A drone's battery case is split into a base and a cover, and the joint between them must keep out dust and spray to IP53. Both rims have 1.3 mm walls and the same outline, 286 x 114 mm with ends bowed outward by 5 mm and 8 mm corner radii; eight screw bosses of 4.4 mm diameter pass through the joint at x = ±84, y = ±51.5 mm and at x = ±136.5, y = ±24 mm from the centre, and hold the rims 2 mm apart. The seal is fitted by hand, must survive the case being opened for service, and is needed 200 times a year.

The bosses already fix the gap at 2 mm, so the seal only has to fill it with a steady, light pressure. Closed-cell foam 3 mm thick is squeezed by a third. It follows small errors in two moulded rims and needs little force from the eight screws.

It is one closed ring, so there is no butt joint to leak. A laser cuts it flat from self-adhesive sheet, and 200 a year need no die. The adhesive side goes on the base and stays there when the cover comes off.

The outer edge follows the rims. The ring is 3 mm wide, which brings its inner edge to within 0.3 mm of the bosses without touching them. Only the outer 1.3 mm is pinched between the walls; the rest overhangs inward and makes the ring easier to handle and lay.

The model, in build123d:

```python
"""Pack gasket."""

from build123d import *

GASKET_T = 3
PACK_RIM = (143, 57)
PACK_BOW = 5
PACK_R = 8


def pack_plan(half, z, inset=0):
    """Straight sides and bowed ends."""
    l, w = half[0] - inset, half[1] - inset
    with BuildSketch(Plane.XY.offset(z)) as plan:
        with BuildLine():
            for s in (1, -1):
                Line((-s * (l - PACK_BOW), -s * w), (s * (l - PACK_BOW), -s * w))
                ThreePointArc((s * (l - PACK_BOW), -s * w), (s * l, 0), (s * (l - PACK_BOW), s * w))
        make_face()
        fillet(plan.vertices(), PACK_R - inset)
    return plan.sketch


sketch = pack_plan(PACK_RIM, 0) - pack_plan(PACK_RIM, 0, 3)
t = GASKET_T

with BuildPart() as piece:
    extrude(sketch, t)

result = piece.part
```
